It keeps hands off the back of a heat press's 220 °C plate and carries the head's handles. Positions are from the centre of the pressing face, z up, in mm.

- The plate is 290 × 380 with a rim 9 high. Felt fills the space above it.
- In the middle, ceramic spacers at (±42, ±45) end at z = 36.6. A flat steel plate, 112 × 114 with a 24 wide tail to x = −110, clamps down over them with M6 screws.
- At (±132, ±177) spacers end at z = 40.6, for M5 screws. These points, on the aluminium plate, move outwards 0.97 when hot.
- Two bow handles: M6 at x = ±60, y = ±172, on flat seats. Under the sheet, a flat steel strap, 150 × 26 × 2.66, spreads each handle's pull.
- A cable gland with M16 thread enters the rear wall at y = 0, z = 22.5, with an M4 earth screw 48 to one side.
- 2,000 a year.

A closed pan with no open corners is natural drawn work, so the cover is 0.91 mm DC01: drawn, trimmed, pierced and powder coated. A spot 12 mm across, inside round the earth screw's hole, is masked from the coat, since the earth lug needs bare steel. The cover measures 297 × 388 mm and starts at z = 8.5, just below the top of the plate's rim. Walls stand about 3 mm off the hot plate, more than it grows.

The two spacer heights shape the top. The middle lies at z = 37.5, flat for the clamping plate and the handles. The four corners rise 4 mm on 30° slopes, and a hump at the rear gives the cable more room. These steps also stiffen the thin sheet.

Corner holes are 7 mm for M5 screws. That leaves 1 mm all round for the plate's 0.97 mm, and next to nothing for the coat or a hole slightly out of place, so the plate can drag the cover. They must be opened to 8 mm before the cover is made. The M6 holes are 6.6 mm, the gland's 16.5 mm and the earth screw's 4.5 mm. Upright corners have a 10 mm radius and the top edge 4 mm, for the draw.

The part in FreeCAD (millimetres):

```python
"""Cover."""

from math import radians, tan

import FreeCAD as App
import Part
from FreeCAD import Vector

COVER_T = 0.91
CLEAR = {3: 3.4, 4: 4.5, 5: 5.5, 6: 6.6, 8: 9}  # ISO 273 clearance holes
COVER_L, COVER_W, COVER_RIM, COVER_TOP = 297, 388, 8.5, 37.5
EMBOSS, EMBOSS_SLOPE = 4, 30
POSTS = [(x, y) for x in (-42, 42) for y in (-45, 45)]
CORNERS = [(x, y) for x in (-132, 132) for y in (-177, 177)]
LOOP_PITCH = 120
LOOP_Y = 172
GLAND_Z, GLAND_HOLE = 22.5, 16.5
COVER_EARTH_Y = -48

# (y, z) on the cover's end wall
GLAND = (0, GLAND_Z)
COVER_STUD = (COVER_EARTH_Y, GLAND_Z)


def cover_holes():
    loops = [(x, y) for x in (-LOOP_PITCH / 2, LOOP_PITCH / 2) for y in (-LOOP_Y, LOOP_Y)]
    return [(CLEAR[6], POSTS + loops), (7, CORNERS)]  # the hot platen's corners move out 0.97, so 7 must become 8


def raised_pad(centre, length, width, radius):
    """A pad with rounded corners and sloping sides, standing on the centre of its base."""
    run = EMBOSS / tan(radians(EMBOSS_SLOPE))
    x, y = length / 2 - radius, width / 2 - radius  # centres of the rounded corners

    def section(half):
        return [(-half, 0), (half, 0), (half - run, EMBOSS), (run - half, EMBOSS), (-half, 0)]

    along = Part.makePolygon([Vector(u, -y, z) for u, z in section(length / 2)])
    across = Part.makePolygon([Vector(-x, u, z) for u, z in section(width / 2)])
    parts = [Part.Face(across).extrude(Vector(2 * x, 0, 0))]
    for px, py, angle in (x, y, 0), (-x, y, 90), (-x, -y, 180), (x, -y, 270):
        corner = Part.makeCone(radius, radius - run, EMBOSS, Vector(), Vector(0, 0, 1), 90)
        corner.Placement = App.Placement(
            Vector(px, py, 0), App.Rotation(Vector(0, 0, 1), angle)
        )
        parts.append(corner)
    pad = Part.Face(along).extrude(Vector(0, 2 * y, 0)).multiFuse(parts).removeSplitter()
    return pad.translated(centre)


def cover_form(inset):
    """The space within the cover's outer skin, or, inset by its thickness, within the inner one."""
    top, shift = COVER_TOP - inset, inset * tan(radians(EMBOSS_SLOPE / 2))
    # raised corners, and a hump over the cable
    emboss = [
        raised_pad(Vector(x, y, top), 116 - 2 * shift, 176 - 2 * shift, 22 - shift)
        for x in (-COVER_L / 2, COVER_L / 2)
        for y in (-COVER_W / 2, COVER_W / 2)
    ]
    emboss.append(
        raised_pad(Vector(-COVER_L / 2, 0, top), 70 - 2 * shift, 84 - 2 * shift, 22 - shift)
    )
    form = Part.makeBox(
        2 * COVER_L, 2 * COVER_W, top - COVER_RIM, Vector(-COVER_L, -COVER_W, COVER_RIM)
    )
    form = form.multiFuse(emboss).removeSplitter()
    form = form.makeFillet(
        9 - inset, [e for e in form.Edges if e.BoundBox.ZMin > top + EMBOSS - 0.1]
    )

    field = [f for f in form.Faces if abs(f.CenterOfMass.z - top) < 0.01][0]
    inner_wires = [w for w in field.Wires if not w.isSame(field.OuterWire)]
    form = form.makeFillet(9 + inset, [e for w in inner_wires for e in w.Edges])

    length, width = COVER_L - 2 * inset, COVER_W - 2 * inset
    outline = Part.makeBox(length, width, 2 * top, Vector(-length / 2, -width / 2, 0))
    outline = outline.makeFillet(
        10 - inset, [e for e in outline.Edges if e.BoundBox.ZLength > top]
    )
    form = form.common(outline)
    walls = [f for f in form.Faces if f.BoundBox.ZMin < COVER_RIM + 1]
    return form.makeFillet(
        4 - inset, [e for f in walls for e in f.Edges if e.CenterOfMass.z > top - 1]
    )


pierced = True

cover = cover_form(0).cut(cover_form(COVER_T))
if pierced:
    for d, places in cover_holes():
        for x, y in places:
            cover = cover.cut(Part.makeCylinder(d / 2, 2 * COVER_TOP, Vector(x, y, 0)))
    for (y, z), d in (GLAND, GLAND_HOLE), (COVER_STUD, CLEAR[4]):
        cover = cover.cut(
            Part.makeCylinder(d / 2, 2, Vector(-COVER_L / 2, y, z), Vector(1, 0, 0))
        )

result = cover
Part.show(result)
```
